Under the spindle of a gear shaper a disc cutter is clamped against a shoulder by this nut. Taking the cutter's lower face as datum, an M30 × 1.5 stud projects 15 mm below it, and the stud's locating seat ends 2 mm inside the cutter's 44.45 mm bore. The gaps between the cutter's teeth begin at 90 mm diameter and must stay open for chips. The cut pushes the cutter up, away from the nut, with 8 kN; on the return the 1.05 kg cutter pulls on it with about 0.15 kN. The nut is undone at each cutter change, in cutting oil. Forty machines a year need one each.

The working load on the nut is small. What it must do is clamp squarely and stand frequent spanner work, so C45, turned from bar, is enough.

A plain hexagon would bear only on a narrow rim round the 44.45 mm bore. I give the nut a flange of 64 mm, 5 mm thick. Its face bears out to 62 mm, a ring of π/4 × (62² − 44.45²) = 1,470 mm², and stays well inside the 90 mm where the tooth gaps begin.

The hexagon is 46 mm across flats, a standard spanner size, and 9 mm high. That makes 14 mm in all, so the stud's 15 mm fills the whole thread and the nut adds nothing to the length below the cutter.

The 2 mm between the stud's seat and the cutter's face lets the flange press on the cutter and not on the seat, but only until sharpening has taken 2 mm off that face. From then on the nut would tighten on the seat and leave the cutter loose. So before 2 mm has gone, a ring 2 mm thick, ground parallel, with a 44.45 mm bore and 74 mm outside, must go between the shoulder and the cutter, and a 4 mm one in its stead before 4 mm has gone, and so on in steps of 2 mm for as long as the cutter is sharpened.

The part in CadQuery (millimetres):

```python
"""Cutter nut, drawn upside down: z = 0 is the cutter's lower face, and +z points down in the machine."""

import math
import cadquery as cq

flats = 46

result = (
    cq.Workplane("XY")
    .circle(64 / 2)
    .extrude(5)
    .edges("%CIRCLE")
    .chamfer(1)
    .union(
        cq.Workplane("XY", origin=(0, 0, 5))
        .polygon(6, flats / math.cos(math.radians(30)))
        .extrude(14 - 5)
    )
    .cut(cq.Workplane("XY").circle(30 / 2).extrude(14))
)
```
